- The threaded collar round the filling mouth of a drone's 40 L spray tank. The tank is blow-moulded polyethylene, too rough for a sealing thread.
- Datum: the tank's deck, on the mouth's axis; z up.
- The mouth stands 6 mm high and is 94 mm across, with a 2 mm fillet at its root. Round that the deck is flat out to a radius of 55 mm.
- A sieve hangs on the mouth by a rim 91 mm across, up to z = 8, and lifts out.
- Cap: thread 104 x 3 mm. Its skirt reaches down to z = 3, and its flat seal, 91 to 98.6 mm across, lies at z = 20.
- It must not leak when liquid sloshes, and is opened by hand many times a day.
- Crop chemicals and sun.
- 40,000 a year.

Polyethylene welds best to itself, so the collar is HDPE too. It is round, so it can be spun on the deck until its foot melts and joins. The foot starts as a narrow edge, 0.9 mm wide, which heats quickly, and broadens to 1.2 mm where the melting ends and about 1.6 mm just above. It also opens inside, to ease it over the fillet at the root of the mouth. The fillet runs out to 98 mm across, so the inner 0.6 mm of the edge still lands on it, where it is under 0.1 mm high, and melts into it. By the end of the weld the foot meets the fillet up to 0.2 mm above the deck, or 0.6 mm with the largest mouth and the smallest collar, and melts in there too.

The weld takes about 1 mm off the foot, so the foot is moulded that much longer, down to z = -1. If it ended on the deck, the top would come to lie near z = 19, not 20.

The bore is 94.2 mm, and the sieve's rim passes through it. Over the 94 mm mouth that would leave only 0.1 mm a side, which is too tight: a blow-moulded mouth can well be 0.5 mm over size and the moulded collar 0.3 mm under, so the collar could jam, or rub and melt on the mouth as it spins. Below z = 8 the bore therefore opens to 95.2 mm. That leaves 0.2 mm a side at worst, and a wall of about 1.7 mm; the welding fixture then centres the collar, not the mouth, and must do so within that 0.2 mm.

The thread runs from z = 8 to 18.5. Below it the collar steps in to about 98.7 mm, so the cap's skirt passes without touching. The top is a flat ring, chamfered outside, that presses on the seal. I mould the blank plain and cut the thread on a lathe.

The model, in build123d:

```python
"""Filler neck. Threaded collar, spin-welded on the tank's mouth."""

from build123d import *

NECK_D = 104
NECK_H = 20
NECK_STEP = 8
MOUTH_D = 94
MOUTH_GAP = 0.6  # a side; the blow-moulded mouth varies
WELD_MELT = 1  # the weld takes this off the foot


def outline(corners):
    """A face through (x, y) or (x, y, corner radius)."""
    points = [c[:2] for c in corners]
    turn = sum(a[0] * b[1] - a[1] * b[0] for a, b in zip(points, points[1:] + points[:1]))
    with BuildSketch() as sketch:
        Polygon(*(points if turn > 0 else points[::-1]), align=None)
        for x, y, r in (c for c in corners if len(c) > 2 and c[2] > 0):
            fillet(sketch.vertices().sort_by_distance((x, y, 0))[0], r)
    return sketch.face()


def spun(profile, at=Plane.XY):
    """The profile (r, z) revolved about the plane's z."""
    with BuildPart() as body:
        revolve(Plane.XZ * outline(profile), Axis.Z)
    return body.solid().moved(at.location)


def turned(profile, at=Plane.XY, mode=Mode.ADD):
    add(spun(profile, at), mode=mode)


def lathed(profile):
    with BuildPart() as part:
        turned(profile)
    return part.part


r, bore, seat = NECK_D / 2, MOUTH_D / 2 + 0.1, MOUTH_D / 2 + MOUTH_GAP
crest = [(r, NECK_STEP), (r - 0.1, NECK_H - 1.5), (r - 1.5, NECK_H)]

result = lathed([(bore + 1.3, -WELD_MELT), (r - 2.7, -WELD_MELT), (r - 2.6, NECK_STEP), *crest, (bore + 0.2, NECK_H), (bore, NECK_STEP), (seat, NECK_STEP), (seat + 0.1, 1.5)])
```
